Design the body that carries a mains coil inside a steel motor can and leads its two wires out. Heights start at the pole plate's coil-side face; the can's floor is at 9.9 mm and is 0.8 thick.

Steel poles stand inside the coil, their corners reaching radius 13.73. The can's inside radius is 24.2, with a 1.7 corner at the floor. The coil needs at least 45 mm² of section within radius 20.5, wound with 0.071 mm wire; both wire ends come out near x = ±11.5 on the +y side. Two leads, 2.35 mm across, leave side by side through a floor window of 8.6 by 6.2 at (0, 20.8).

Plate (1 mm thick) and floor each have a 2.5 hole at (17.9, -6.5), and this part must align them. It may not rattle. The plate is pressed into the can, which grips it from 2.7 mm short of its seat; behind its 2.5 hole 7.5 mm are free. It has openings up to 6 wide from radius 11.9 to 20.6, at 32, 120, 192 and 320 degrees from +x, and a countersink 6 across at (0, -14.5). Expect 127 V, 90 °C and a rule against spreading flame. We build 500,000 a year.

Thin insulating walls, flame resistance and 90 °C lead to flame-retardant PA6, injection moulded, with two slides to form the groove.

The bore is 13.83 mm in radius at its waist, 0.1 mm clear of the pole corners. Barrel and flanges start at 0.65 mm, with 0.6 degrees of draft. That leaves about 49 mm² for wire. Slots 1 mm wide in the lower flange let the wire's ends pass beneath the winding without being crushed.

The body is 9.7 mm high in a 9.9 mm space. Three tapered pips, 0.35 mm high, crush by 0.15 mm against the plate and hold it on the floor. The moulded height and the can's depth may each stray by 0.05 mm, so the gap at the plate, 0.2 mm at nominal size, lies between 0.1 and 0.3 mm. Across the widest gap, pips 0.24 mm high fall 0.06 mm short and the body rattles; at 0.35 mm they still crush by 0.05 mm there, and by 0.25 mm in the narrowest. Two 2.4 mm pegs in one line enter plate and floor, so both take their angle from one feature. The lead guide, 8 by 5.6 mm, stands through the window. Its 5 by 2.5 mm mouth has rounded edges and keeps the leads off the steel.

CAD program (FreeCAD, mm):

```python
"""Bobbin. Its lead guide stands through the cup's window; two pegs in line enter the cup's floor and the plate.
z = 0 is the lower flange's outer face, 0.2 mm above the plate's coil-side face."""

import math
import FreeCAD as App
import Part
from FreeCAD import Vector

SHEET = 0.8
CAN_H = 20.8
JOGGLE = 0.8
HOLE_PLAY = 0.1
SHAFT_OUT = 16
BUSH_H = 4.5
PLATE_T = 1
INDEX_D, INDEX_R, INDEX_ANGLE = 2.5, 19, -20  # the bobbin's pegs key the plate to the cup here
PEG_H, PEG_LEAD = 3, 0.5  # the plate finds its peg before the can's wall grips it
AIR_GAP = 0.4
CLAW_ROOT = 6
BOBBIN_PLAY, BOBBIN_R, BOBBIN_WALL, BOBBIN_EDGE, DRAFT = 0.1, 23, 0.65, 0.3, 0.6
PIP_D, PIP_H, PIP_CRUSH, PIP_ANGLE = 1.2, 0.2, 0.15, 50  # three tapered pips give way to the plate and hold the bobbin on the floor, even when the gap is 0.1 wider
COIL_R = 20.5
SLOT_X, SLOT_W, SLOT_DEPTH = 11.5, 1, 0.15  # the wire's ends pass under the layers in slots of the flange
MOUTH = (5, 2.5)  # takes both leads side by side
GUIDE = (8, 5.6)
GUIDE_Y = 20.8
GUIDE_CORNER = 0.8
GUIDE_EDGE = 0.25
GUIDE_PROUD = 0.4
MAGNET_R = 12
GEAR_ROOM = 7.5
Z_COVER = SHAFT_OUT + BUSH_H
Z_RIM = Z_COVER - JOGGLE
Z_TOP = Z_RIM + CAN_H
Z_GEARS = Z_COVER + SHEET
Z_PLATE = Z_GEARS + GEAR_ROOM
Z_STEP = Z_PLATE + PLATE_T
Z_COIL = Z_STEP + PIP_H
Z_FLOOR = Z_TOP - SHEET
COIL_ROOM = Z_FLOOR - Z_COIL
CLAW_R = MAGNET_R + AIR_GAP
BOBBIN_BORE = math.hypot(CLAW_R + PLATE_T, CLAW_ROOT / 2) + BOBBIN_PLAY
BARREL_R = BOBBIN_BORE + BOBBIN_WALL + COIL_ROOM / 2 * math.tan(math.radians(DRAFT))
MOUTH_Y = COIL_R + MOUTH[1] / 2


def polar(r, angle):
    return r * math.cos(math.radians(angle)), r * math.sin(math.radians(angle))


INDEX_AT = polar(INDEX_R, INDEX_ANGLE)


def turned(*points):
    """A body of revolution about z from (radius, height) points."""
    outline = [Vector(r, 0, z) for r, z in points]
    face = Part.Face(Part.makePolygon(outline + outline[:1]))
    return face.revolve(Vector(0, 0, 0), Vector(0, 0, 1), 360)


def flange(r):
    """Thickness of a bobbin flange, which tapers to its rim."""
    return BOBBIN_WALL + (BOBBIN_R - r) * math.tan(math.radians(DRAFT))


def rounded_block(size, corner, y, z, height):
    """A block centred on (0, y) that stands on z, with rounded upright edges."""
    block = Part.makeBox(size[0], size[1], height, Vector(-size[0] / 2, y - size[1] / 2, z))
    upright = [e for e in block.Edges if abs(e.tangentAt(e.FirstParameter).z) > 0.9]
    return block.makeFillet(corner, upright)


def wire_slots():
    z = BOBBIN_WALL - SLOT_DEPTH
    left, right = [
        Part.makeBox(SLOT_W, BOBBIN_R, BOBBIN_WALL, Vector(x - SLOT_W / 2, 0, z))
        for x in (-SLOT_X, SLOT_X)
    ]
    return left.fuse(right).cut(Part.makeCylinder(BARREL_R, BOBBIN_WALL, Vector(0, 0, z)))


mouth, peg = BARREL_R - BOBBIN_WALL, (INDEX_D - HOLE_PLAY) / 2
bobbin = turned(
    (mouth, 0),
    (BOBBIN_R, 0),
    (BOBBIN_R, flange(BOBBIN_R)),
    (BARREL_R, flange(BARREL_R)),
    (BARREL_R, COIL_ROOM - flange(BARREL_R)),
    (BOBBIN_R, COIL_ROOM - flange(BOBBIN_R)),
    (BOBBIN_R, COIL_ROOM - BOBBIN_EDGE),
    (BOBBIN_R - BOBBIN_EDGE, COIL_ROOM),
    (mouth, COIL_ROOM),
    (BOBBIN_BORE, COIL_ROOM / 2),
)

# Lead guide
guide_top = COIL_ROOM + SHEET + GUIDE_PROUD
bobbin = bobbin.fuse(
    rounded_block(GUIDE, GUIDE_CORNER, GUIDE_Y, COIL_ROOM - BOBBIN_WALL, BOBBIN_WALL + SHEET + GUIDE_PROUD)
).removeSplitter()
bobbin = bobbin.cut(
    rounded_block(MOUTH, GUIDE_CORNER / 2, MOUTH_Y, COIL_ROOM / 2, COIL_ROOM)
).removeSplitter()
bobbin = bobbin.makeFillet(GUIDE_EDGE, [e for e in bobbin.Edges if e.BoundBox.ZMin > guide_top - 0.01])

bobbin = bobbin.cut(wire_slots())

# Pegs and pips
lower_peg = turned((0, -PEG_H), (peg - PEG_LEAD, -PEG_H), (peg, PEG_LEAD - PEG_H), (peg, 0), (0, 0))
lower_peg.translate(Vector(*INDEX_AT, 0))
upper_peg = Part.makeCylinder(peg, SHEET - HOLE_PLAY, Vector(*INDEX_AT, COIL_ROOM))
pips = [
    Part.makeCone(
        PIP_D / 4, PIP_D / 2, PIP_H + PIP_CRUSH,
        Vector(*polar(BARREL_R, PIP_ANGLE + a), -PIP_H - PIP_CRUSH),
    )
    for a in (0, 120, 240)
]
bobbin = bobbin.multiFuse([lower_peg, upper_peg] + pips).removeSplitter()

result = bobbin
Part.show(result)
```
